Background: on a plate-loaded leg machine, a cable runs from a cam at the knee shaft over a pulley to a weight lever. We need the arm that holds the pulley.

Requirements, from the knee shaft's axis:
- It is fixed to an upright steel post, 70 mm wide and 50 mm deep, whose rear face is 25 mm behind the axis. The post ends 22 mm below the axis, under a bearing hub.
- The pulley's axis is level, 192 mm behind and 85 mm above the datum. Its M12 bolt runs in a 20 mm steel sleeve held across the arm.
- The cable pulls the pulley with 2,780 N, downward and 15° to the rear, 48 mm to one side of the post's centre plane.
- A 20 mm peg, circling the shaft at 100 mm radius over the top, must end its stroke on the arm's upper side. It occupies 25 to 45 mm sideways from that plane.
- A 3 mm steel plate is welded over the arm's rear end, to keep its shape under twist.
- 2,000 a year, for indoor use.

The pulley sits higher than the post's top, so the arm has to climb. I use 70 × 50 × 3 tube, as wide as the post so that the side walls line up for welding, sawn with one 40° mitre. At that slope the cut face is 65 mm tall and still lands wholly on the post, just under its top. A flatter arm would start above it.

At the root the pull gives about 550 N m; over 10,400 mm³ that is 53 MPa. The closed section also takes the twist from the 48 mm offset. I still choose S355 for its reserve against yielding, because the weld's corners see more than the plain sum. The load also comes with every repetition, but against fatigue a stronger grade does not help a weld; only a low stress and a sound weld do.

A 20.4 mm cross-hole takes the sleeve, which is welded in. The tube runs 28 mm past the bolt's axis, leaving about 18 mm of metal beyond the hole. The peg lands at the edge of its top, where about 4 mm of the peg's length bears on the flat. The tube is powder-coated after welding.

The end plate, the sleeve and the post seal the tube, and without a vent hot gas would blow through the last weld. So a 6 mm hole is drilled before welding, in the side wall away from the cable, at mid-height and 60 mm from the bolt's axis towards the post.

The model, in CadQuery:

```python
"""The pulley arm's tube, drawn level along y. The origin is where the pulley's axis crosses the tube's centre line, not the knee shaft; +y points away from the post, and rises at 40° once mounted."""

from math import cos, radians, tan
import cadquery as cq

WIDE = 70
DEEP = 50
HEAVY_WALL = 3  # of this tube
FLAT = (WIDE, DEEP)
PLAY = 0.4  # of a round piece in the hole that it is welded into
VENT = 6  # lets the hot gas out during welding
AXIS_Y = -399
PULLEY_Y = -207
PULLEY_SLEEVE_D = 20
STUB_RISE, STUB_OVER = 40, 28
STUB_L = (PULLEY_Y - AXIS_Y - DEEP / 2) / cos(radians(STUB_RISE))
section = FLAT
start = -STUB_L
end = STUB_OVER
mitres = (STUB_RISE, 0)
across = [(0, 0, PULLEY_SLEEVE_D + PLAY)]
vents = [-60]  # places along y, in the -x wall, away from the cable
wall = HEAVY_WALL

wide, high = section
lean = [tan(radians(m)) * high / 2 for m in mitres]

bore = (
    cq.Workplane("XZ", origin=(0, start - high, 0))
    .rect(wide - 2 * wall, high - 2 * wall)
    .extrude(start - end - 2 * high)
    .edges("|Y")
    .fillet(wall)
)
mitred = (
    cq.Workplane("YZ")
    .polyline([
        (start - 2 * lean[0], -high),
        (end - 2 * lean[1], -high),
        (end + 2 * lean[1], high),
        (start + 2 * lean[0], high),
    ])
    .close()
    .extrude(wide, both=True)
)
part = (
    cq.Workplane("XZ", origin=(0, start - high, 0))
    .rect(wide, high)
    .extrude(start - end - 2 * high)
    .edges("|Y")
    .fillet(2 * wall)
    .cut(bore)
    .intersect(mitred)
)
for y, z, d in across:
    part = part.cut(cq.Workplane("YZ").center(y, z).circle(d / 2).extrude(wide, both=True))
for y in vents:
    part = part.cut(cq.Workplane("YZ").center(y, 0).circle(VENT / 2).extrude(-wide))

result = part
```
